This is the inner face of a delivery robot's cabin door; it closes the back of a frame of aluminium bars 20 mm thick and 369.5 mm high, whose uprights reach out to ±226 mm from the door's middle and are 25 mm wide on the hinge side (+) and 15 mm on the lock side, with an outer skin over the front. M4 threads in the bars await it, at heights from the bottom: ±218.5 at 41 and 331 mm; −190.5, −181.5, −20 and 80 at 161; −190.5, −120, −20 and 80 at 329, some of them shared with the lock's catch and the door stay. A foam gasket presses on it with about 45 N, a 30 kg load may slide against it with another 45 N in a sideways stop, hands and spills touch it, and 100 are needed a year.

The loads are small and the bars carry the catch and the stay, so 1 mm 5052 sheet is enough. It is cut by laser and folded on a press, with no tool of its own.

The sheet is 452 × 369.5 mm, flush with the outside of the frame. Top and bottom are folded forward by 20 mm overall, which closes most of the door's hollow edges and stiffens the long sides against the gasket. With the sheet's own thickness that reaches 19 mm in front of the bars' back, so the folds stay 1 mm behind the skin.

The uprights stand in the corners, so the folds run over the middle 398 mm only and end 2 mm from the hinge upright. The lock upright is 10 mm narrower, so 12 mm beside it stays open at top and bottom. Notches 1.5 mm wide at each fold's ends keep the sheet from tearing.

Twelve 4.5 mm holes match the threads. The catch and the stay are screwed through the sheet into the bars, so their pull never hangs on 1 mm of aluminium.

The model, in OpenSCAD:

```openscad
// Door panel.

$fn = 96;
eps = 0.01;

SEAM = 1.5;
FLOOR_Z = 754;
FLOOR_T = 4;
ROOF_Z = 1130;
FLOOR_TOP = FLOOR_Z + FLOOR_T;
CLEAR_M4 = 4.5;
SKIN_Z = FLOOR_TOP + SEAM;
SKIN_H = ROOF_Z - FLOOR_TOP - 2 * SEAM;
SHEET_T = 1;
RELIEF = [1.5, 2.5];
HATCH_W = 380;
HATCH_Y = -10;
DOOR_HALF = 229;
STILE_T = 20;
HINGE_STILE_W = 25;
STILE_EDGE = DOOR_HALF - 3;
STILE_Z = FLOOR_TOP + 1;
STILE_L = SKIN_Z + SKIN_H - STILE_Z;
LOCK_Z = 836;
LOCK_SIZE = [26, 28, 66];
LOCK_Y = HATCH_Y - HATCH_W / 2 + LOCK_SIZE[1] / 2;
STRIKER_Z = LOCK_Z + LOCK_SIZE[2] + 3;
DOOR_SCREW_Y = 218.5;
DOOR_SCREW_Z = [800, 1090];
DOOR_RAIL_Z = [1088, STRIKER_Z + 15];
STRIKER_SCREW_Y = [LOCK_Y - 4.5, LOCK_Y + 4.5];
TRACK_SCREW_Y = [-120, -20, 80];

DOOR_SCREWS = concat(
    [for (y = [-DOOR_SCREW_Y, DOOR_SCREW_Y], z = DOOR_SCREW_Z) [y, z]],
    [[STRIKER_SCREW_Y[0], DOOR_RAIL_Z[0]]],
    [for (i = [1, 2]) [TRACK_SCREW_Y[i], DOOR_RAIL_Z[1]]]
);
STRIKER_SCREWS = [for (y = STRIKER_SCREW_Y) [y, DOOR_RAIL_Z[1]]];
TRACK_SCREWS = [for (y = TRACK_SCREW_Y) [y, DOOR_RAIL_Z[0]]];

// Holes through the sheet, at [y, z] spots.
module drill(spots, d, depth) {
    for (spot = spots)
        translate([-eps, spot[0], spot[1]])
            rotate([0, 90, 0])
                cylinder(d = d, h = depth + 2 * eps);
}

module rounded(size, r) {
    offset(r = r) offset(delta = -r) square(size);
}

// The section of a sheet t thick, folded to a channel and bent at a radius of t.
module folded(flange, height, t) {
    intersection() {
        square([flange, height]);
        difference() {
            rounded([2 * flange, height], 2 * t);
            translate([t, t]) rounded([2 * flange, height - 2 * t], t);
        }
    }
}

// A panel along y that stands on x = 0, the middle of its top and bottom folded toward +x.
module channel(length, height, flange, flange_l) {
    rotate([90, 0, 90])
        linear_extrude(SHEET_T)
            difference() {
                translate([-length / 2, 0]) square([length, height]);
                for (z = [0, height])
                    translate([0, z])
                        square([flange_l + 2 * RELIEF[0], 2 * RELIEF[1]], center = true);
            }
    rotate([90, 0, 0])
        linear_extrude(flange_l, center = true)
            folded(flange, height, SHEET_T);
}

difference() {
    channel(2 * STILE_EDGE, STILE_L, STILE_T, 2 * (STILE_EDGE - HINGE_STILE_W - 2));
    translate([0, 0, -STILE_Z])
        drill(concat(DOOR_SCREWS, STRIKER_SCREWS, TRACK_SCREWS), CLEAR_M4, SHEET_T);
}
```
